Inside each corner of a drone's frame, cable bundles, and at the rear a spray hose, turn from the tray into the folding arm. They need an anchor there, so that folding doesn't tug at the plugs.

The anchor stands on a round boss, 8 mm across, with an M3 thread in its middle; take the boss's top as datum. A lid closes the tray 62 mm above it. Bundles pass at heights of about 20, 32, 44 and 55 mm, straight over the boss, and are held with ordinary cable ties up to 4.8 mm wide. Each bundle must be held at its own height.

The load is small: weight and shaking of the cables, about 5 N sideways, 35 mm up. Damp and traces of fertiliser get in. Four go in each drone, so 120,000 a year.

Up to four bundles at four heights call for a small ladder. I make it from a 12 mm strip of 304 stainless, 1.2 mm thick, pierced, bent once and cut off in a progressive die. Stainless needs no coating on its cut edges. The bundles lie across them, though, and if they were left square, shaking could wear through a live wire's insulation. So the brackets are tumbled after cutting until every edge is rounded by about 0.2 mm.

The upright is 59 mm tall, 3 mm short of the lid. Four slots at 15, 25, 39 and 49.5 mm leave rungs between them, and a tie looped round a rung can't slide up or down. The top bundle is tied over the upper end. Ties on neighbouring rungs share a slot, and two 4.8 mm ties, each about 1.3 mm thick, need 2.6 mm of height across their full width. A slot 2.5 mm high would pass only one. Each slot is therefore 7 x 3.5 mm; between its round ends it is still 5.8 mm wide where the two ties need 4.8, and it leaves 2.5 mm of metal on either side.

The foot has one 3.4 mm hole. The upright stands 7 mm behind it, which leaves room for the screw's head. With 5 N at 35 mm, the bend sees 175 N mm on 2.9 mm3, about 61 MPa, and the lowest slot about 83. 304 yields at about 205.

The model, in FreeCAD:

```python
"""Tie bracket. Looms and hoses are tied to its rungs."""

import FreeCAD as App
import Part
from FreeCAD import Vector
from math import cos, radians

CLEAR = {3: 3.4, 4: 4.5, 5: 5.5}  # ISO 273 medium

TIE_T, TIE_W, TIE_H, TIE_BACK, TIE_TOE, TIE_SLOT, TIE_SLOTS = 1.2, 12, 59, 7, 4.5, (3.5, 3.5), (15, 25, 39, 49.5)  # a slot passes two ties


def line(a, b):
    return Part.LineSegment(a, b).toShape()


def arc(a, b, c):
    return Part.Arc(a, b, c).toShape()


def slot(x, z, separation, height, depth):
    """A slot lying along Y, centred on y = 0 and running from x toward +x."""
    s, r = separation / 2, height / 2
    a, b = Vector(x, -s, z - r), Vector(x, s, z - r)
    c, d = Vector(x, s, z + r), Vector(x, -s, z + r)
    wire = Part.Wire([
        line(a, b),
        arc(b, Vector(x, s + r, z), c),
        line(c, d),
        arc(d, Vector(x, -s - r, z), a),
    ])
    return Part.Face(wire).extrude(Vector(depth, 0, 0))


t = TIE_T
y = -TIE_W / 2

# both radii of the bend share one centre
bend_x, bend_z = 2 * t - TIE_BACK, 2 * t
k = cos(radians(45))

toe_bottom = Vector(TIE_TOE, y, 0)
toe_top = Vector(TIE_TOE, y, t)
inner_foot = Vector(bend_x, y, t)
inner_mid = Vector(bend_x - t * k, y, bend_z - t * k)
inner_back = Vector(t - TIE_BACK, y, bend_z)
top_front = Vector(t - TIE_BACK, y, TIE_H)
top_back = Vector(-TIE_BACK, y, TIE_H)
outer_back = Vector(-TIE_BACK, y, bend_z)
outer_mid = Vector(bend_x - 2 * t * k, y, bend_z - 2 * t * k)
outer_foot = Vector(bend_x, y, 0)

profile = Part.Wire([
    line(toe_bottom, toe_top),
    line(toe_top, inner_foot),
    arc(inner_foot, inner_mid, inner_back),
    line(inner_back, top_front),
    line(top_front, top_back),
    line(top_back, outer_back),
    arc(outer_back, outer_mid, outer_foot),
    line(outer_foot, toe_bottom),
])
bracket = Part.Face(profile).extrude(Vector(0, TIE_W, 0))

for z in TIE_SLOTS:
    bracket = bracket.cut(slot(-TIE_BACK, z, *TIE_SLOT, t))
bracket = bracket.cut(Part.makeCylinder(CLEAR[3] / 2, t))

long_edges = [e for e in bracket.Edges if e.BoundBox.ZLength > TIE_H / 2]
bracket = bracket.makeFillet(0.2, long_edges)  # bundles lie across these; tumbling rounds all the other edges alike

result = bracket
Part.show(result)
```
